Inside a robot's hollow base, a loose turn of cable up to 250 mm in radius needs a floor to glide on. The base is open below. Its opening has eight sides: four lie 342 mm from the centre and the four slanted ones about 387 mm, with the base's feet just beyond these. The underside round the opening is 10 mm above the shop floor and can be drilled and tapped. The tray carries only the cables' weight, must come off for cable work, and may see water and dust. Make 4,000 a year.

Only 10 mm of height is free, and fixings have to fit in it too. A flat 3 mm sheet leaves 7 mm, and an M6 cap head takes 6 of those, so 1 mm remains above the floor. A 5 mm sheet would set the heads on the ground.

I laser-cut a plain disc of mild steel and powder-coat it. At 375 mm radius it laps 33 mm over the four near sides and stays about 12 mm short of the feet at the slanted ones. That leaves narrow slits there, well outside the cable's turn. Four 6.6 mm holes at 362 mm radius sit near the middle of the laps. A disc needs no bends and fits in any of four positions.

No key reaches the screws while the robot stands on the shop floor. For cable work it must first be unbolted, lifted and bolted down on stands that leave room below. Nobody works under it while it hangs.

The part in build123d (millimetres):

```python
"""Cable tray. z = 0 is its underside, 7 mm above the shop floor."""

import math
from build123d import *

TRAY_R, TRAY_SCREW_R = 375, 362  # the loose turn of cable glides on this tray
CLEAR = {3: 3.4, 4: 4.5, 5: 5.5, 6: 6.6, 8: 9, 10: 11, 12: 13.5, 16: 17.5}
SHEET_T = 3


def polar(r, angle):
    return r * math.cos(math.radians(angle)), r * math.sin(math.radians(angle))


def circle_of(d, count, start=0, at=(0, 0)):
    return [(at[0] + x, at[1] + y) for x, y in (polar(d / 2, start + 360 * k / count) for k in range(count))]


TRAY_SCREWS = circle_of(2 * TRAY_SCREW_R, 4)

with BuildPart() as tray:
    with BuildSketch():
        Circle(TRAY_R)
        with Locations(*TRAY_SCREWS):
            Circle(CLEAR[6] / 2, mode=Mode.SUBTRACT)
    extrude(amount=SHEET_T)

result = tray.part
```
